A centrifuge motor stands on rubber mounts and sways while the rotor runs up. This part limits that sway and also locates the bowl above. Datum: the motor axis, and the tops of three support posts.

- Posts: M6 threads, 10 mm across flats, at 108 mm radius and 0, 120 and 240°.
- The motor body, 100 mm in diameter, passes through. It needs 2 mm of free sway in every direction and must be stopped by 3 mm.
- Two 4 mm pegs hang from the bowl at 88 mm radius, at 0 and 120°. Their ends are 2 mm above the post tops. Locate them within 1 mm.
- The bowl's floor is 12 mm above the post tops. A rubber seal hangs to 8 mm above them, out to 63 mm radius.
- Sideways knocks reach 500 N.
- Cooling air must circulate round the motor.
- Indoor air, occasional damp; 2,000 a year.

The stop can be one flat plate, so I laser-cut it from 5 mm S235 and zinc it. There are no bends and no press tool.

The 105 mm bore leaves 2.5 mm round the motor, midway between the two limits. The ring is 19.5 mm wide. Taken as a straight beam over the 108 mm between two arms, it sees (500 × 108 / 4) / (5 × 19.5² / 6) ≈ 43 MPa from the knock, well below yield. Three 24 mm arms run out to the posts and leave the space between them open for air. They meet the ring in 10 mm radii.

The 5 mm thickness gives the pegs 3 mm of engagement and leaves 3 mm under the rubber seal. Peg holes of 5.5 mm let the bowl drop on easily and hold it within 0.75 mm. Post holes are 6.6 mm, which lets the ring be centred on the motor before the screws are tightened.

The model, in build123d:

```python
"""Bump ring. A wobbling motor strikes it before a bucket can reach the bowl; two pegs centre the bowl on it."""

from build123d import *

M5_HOLE = 5.5
M6_HOLE = 6.6
MOTOR_R = 50
BUMP_GAP = 2.5
BUMP_R = 72
BUMP_ARM = 24
BUMP_ANGLES = (0, 120, 240)
POST_R = 108
PEG_R = 88
POSTS = [Rot(0, 0, a) * Pos(POST_R, 0) for a in BUMP_ANGLES]
PEGS = [Rot(0, 0, a) * Pos(PEG_R, 0) for a in BUMP_ANGLES[:2]]
PLATE_T = 5


def holes(plane, points, d, depth=6):
    with Locations(plane), Locations(*points):
        Cylinder(d / 2, 2 * depth, mode=Mode.SUBTRACT)


with BuildPart() as ring:
    with BuildSketch() as outline:
        Circle(BUMP_R)
        with PolarLocations(POST_R / 2, len(POSTS)):
            SlotCenterToCenter(POST_R, BUMP_ARM)
        fillet(outline.vertices().filter_by(lambda v: abs(Vector(v).length - BUMP_R) < 0.1), 10)
        Circle(MOTOR_R + BUMP_GAP, mode=Mode.SUBTRACT)
    extrude(amount=PLATE_T)
    holes(Plane.XY, POSTS, M6_HOLE)
    holes(Plane.XY, PEGS, M5_HOLE)

result = ring.part
```
